This piece holds a touch probe in the spindle of a small mill. Under it, the probe's body can be shifted sideways to centre the stylus, then locked. The datum is the upper face of the ring on which the piece rests.

- Collet: quarter-inch, 6.35 mm; at least 16 mm to grip.
- Ring: 20 mm across, 11 mm bore, 6 mm thick, lying on an acrylic disc that must not be touched.
- Shift: 1.5 mm each way in the bore.
- Three M3 set screws with flat points 2.3 mm across, their axes 3 mm below the datum, push inward with 330 N each. That push must also draw the piece down on the ring.
- Load at the stylus ball, 89 mm below the datum: 15 N upward or 2 N sideways.
- Ten a year, handled often in a workshop.

It is a round piece that must run true and not rust in the hand: stainless steel 303, turned from bar. The dovetail and the collar's face are cut with the finished shank held in a collet, so all run true together.

The shank reaches 21 mm above the ring. The collar takes 1.5 mm of that and the end chamfer 0.5 mm, which leaves 19 mm for the collet. The collar is 16 mm across; shifted by 1.5 mm it still covers the 11 mm bore and stays on the ring.

The foot below is 5.5 mm long, 0.5 mm clear of the acrylic. It widens from a 6 mm neck to 8 mm at 20°. The screws press on this slope, so part of their push points downward: about 3 × 330 N × 0.2 = 200 N after friction. Acting at the collar's 8 mm radius that resists 1600 N mm of tipping, against 2 N × 89 mm = 178 N mm.

The part in build123d (millimetres):

```python
"""Shank. z = 0 under the collar; the dovetail hangs in the centring ring."""

import math
from build123d import *

EDGE, CHAMFER = 0.3, 0.5
SHANK_D, SHANK_LENGTH = 6.35, 21  # for a 1/4 inch ER collet
COLLAR_D, COLLAR_T = 16, 1.5
FOOT_D, FOOT_LENGTH, FOOT_LAND = 8, 5.5, 0.6
DOVETAIL_NECK_D, DOVETAIL_ANGLE = 6, 20
DOVETAIL_START = FOOT_LENGTH - FOOT_LAND - (FOOT_D - DOVETAIL_NECK_D) / 2 / math.tan(math.radians(DOVETAIL_ANGLE))
UP = (Align.CENTER, Align.CENTER, Align.MIN)

with BuildPart() as shank:
    with BuildSketch(Plane.XZ):
        Polygon((0, 0), (0, -FOOT_LENGTH), (FOOT_D / 2, -FOOT_LENGTH), (FOOT_D / 2, FOOT_LAND - FOOT_LENGTH), (DOVETAIL_NECK_D / 2, -DOVETAIL_START), (DOVETAIL_NECK_D / 2, 0), align=None)
    revolve(axis=Axis.Z)
    chamfer(shank.faces().sort_by(Axis.Z)[0].edges(), EDGE)
    Cylinder(SHANK_D / 2, SHANK_LENGTH, align=UP)
    chamfer(shank.faces().sort_by(Axis.Z)[-1].edges(), CHAMFER)
    Cylinder(COLLAR_D / 2, COLLAR_T, align=UP)
    chamfer(shank.edges().filter_by(GeomType.CIRCLE).group_by(SortBy.RADIUS)[-1].sort_by(Axis.Z)[-1], CHAMFER)

result = shank.part
```
